The upper end of a plug-on switch is held to its busbar board by this latch. It must catch by itself when the switch is pushed on, and let go under one fingertip, without tools.

Datum: the board's front face (d forward), the switch's lower end (z), its middle (x); mm.
- Board cover 2.2 thick. Its two openings at x ±15.75 are to be gripped behind their upper edges, z 171.
- Pull on the latch when the switch is worked: 58 N at each opening.
- Two compression springs, 5 outside and 4 inside, stand at x ±11.5, d 4.1, from z 161.5 to 171, and push upwards.
- The latch may move down 2. Its hooks pass through two slots in the switch's rear wall (d 0 to 1.5), x ±14.35 to ±17.15, z 166 to 171, whose ends are its stops.
- Space in the switch: x ±17.85, d 1.5 to 11.9. The top wall ends at z 174.5 and has an opening x ±8.3 for the finger.
- 40,000 a year.

One moulding can be hooks, slide and button together. PA6-GF30 V0 is stiff enough and insulates next to the bars; it parts under the cross plate in a two-plate mould.

Each hook is 2.4 x 3 mm with a barb 1.5 mm high, so the 2 mm of travel frees it with 0.5 mm to spare. The barb's sloped nose pushes the latch down as the switch goes on. The slope starts at the hook's tip at z 170, 1 mm below the opening's edge, and runs straight up to the barb's top at 38°. With a slope that starts level with the edge, at z 171, a hook that stands only 0.1 mm high butts against the cover and does not catch; this one leads it in, up to the 0.5 mm that the travel has to spare. The 58 N pull acts about 2.25 mm off the hook's centre: 36 MPa of bending plus 8 MPa of tension.

The button is 16 mm wide and 10 mm deep, enough for a fingertip, and ends flush with the top wall. A plate 1.8 mm thick joins it to both hooks.

Pegs of 3.6 mm centre the springs. Runners 12 mm long at both ends limit the tilt when the latch is pressed off-centre, but do not prevent it: with 0.3 mm of play a side it can lean about 3°, and one hook then lags the other by some 1.6 mm. Pressed home, both still come free, as the button lies between the hooks' stops; at the button's very end this takes about twice the force.

The part in build123d (millimetres):

```python
"""Board latch. Slides under the top wall; a fingertip on its flush button, 16 x 10, frees both hooks from the board

Here z = 0 is the hooks' underside, 168 above the switch's lower end, and y = -d.
"""

from build123d import *

HEIGHT = 174.5
WALL = 1.5
DRAFT = 0.5
FRONT = Plane.XZ
SIDE = Plane(origin=(0, 0, 0), x_dir=(0, -1, 0), z_dir=(-1, 0, 0))
PITCH = 4.5
BOARD_Z = 94.5
LATCH_ROWS = 150
BOARD_SKIN = 2.2
HOOK_X, HOOK_W, HOOK_T, HOOK_L, BARB = 3.5 * PITCH, 2.4, 3, 6, 1.5
HOOK_Z, LATCH_Z = (BOARD_Z + s * LATCH_ROWS / 2 - HOOK_T / 2 for s in (-1, 1))
BUTTON = 8
BUTTON_D = 11.7
SPRING_X = 11.5
SPRING_D = 4.1


def rect(u0, u1, v0, v1, r=0):
    return [(u0, v0, r), (u1, v0, r), (u1, v1, r), (u0, v1, r)]


def disc(u, v, across):
    r = across / 2
    return [(u + r, v), (u, v + r, u - r, v), (u, v - r, u + r, v)]


def outline(points):
    """A face through corners (u, v), rounded corners (u, v, r) or arcs (through u, v, to u, v)."""
    with BuildSketch() as sketch:
        with BuildLine():
            if all(len(p) < 4 for p in points):
                FilletPolyline([p[:2] for p in points], radius=[sum(p[2:]) for p in points], close=True)
            else:
                for a, b in zip(points, points[1:] + points[:1]):
                    if len(b) == 4:
                        ThreePointArc(a[-2:], b[:2], b[2:])
                    elif a[-2:] != b:
                        Line(a[-2:], b)
        make_face()
    face = sketch.face()
    return face if face.normal_at().Z > 0 else -face


def pad(points, start, end, mode=Mode.ADD, on=FRONT, draft=DRAFT, pair=False):
    """Extrudes an outline from start to end, narrowing by the draft; pair repeats it on the other side."""
    solid = Solid.extrude(outline(points), (0, 0, abs(end - start)))
    if draft:
        solid = solid.draft(solid.faces().filter_by(Plane.XY, reverse=True), Plane.XY, draft)
    solid = on.offset(start) * (solid if end > start else solid.mirror(Plane.XY))
    return solid if mode == Mode.PRIVATE else add([solid, solid.mirror(Plane.YZ)] if pair else solid, mode=mode)


out, inn, rear = HOOK_X + HOOK_W / 2, HOOK_X - HOOK_W / 2, -WALL - 0.1
with BuildPart() as latch:
    pad(rect(-out - 0.6, out + 0.6, -BUTTON_D, rear), HOOK_T, HOOK_T + 1.8, on=Plane.XY)
    pad(rect(-BUTTON, BUTTON, -BUTTON_D, rear, 0.5), HOOK_T, HEIGHT - LATCH_Z, on=Plane.XY)
    pad(rect(inn, out, 1 - BUTTON_D, BOARD_SKIN), HOOK_T, 0, on=Plane.XY, draft=0, pair=True)
    # The nose's slope starts 1 below the edge of the board's opening, so that a hook standing high is led in too
    pad([(-BOARD_SKIN, 0), (-BOARD_SKIN, HOOK_T + BARB), (-BOARD_SKIN - 0.6, HOOK_T + BARB), (-HOOK_L, HOOK_T - 1), (-HOOK_L, 0)],
        inn, out, on=SIDE, draft=0, pair=True)
    pad(rect(out - 0.9, out + 0.6, -BUTTON_D, rear), HOOK_T, -9, on=Plane.XY, pair=True)  # runners against tilting
    pad(disc(SPRING_X, -SPRING_D, 3.6), HOOK_T, 0, on=Plane.XY, draft=3, pair=True)

result = latch.part
```
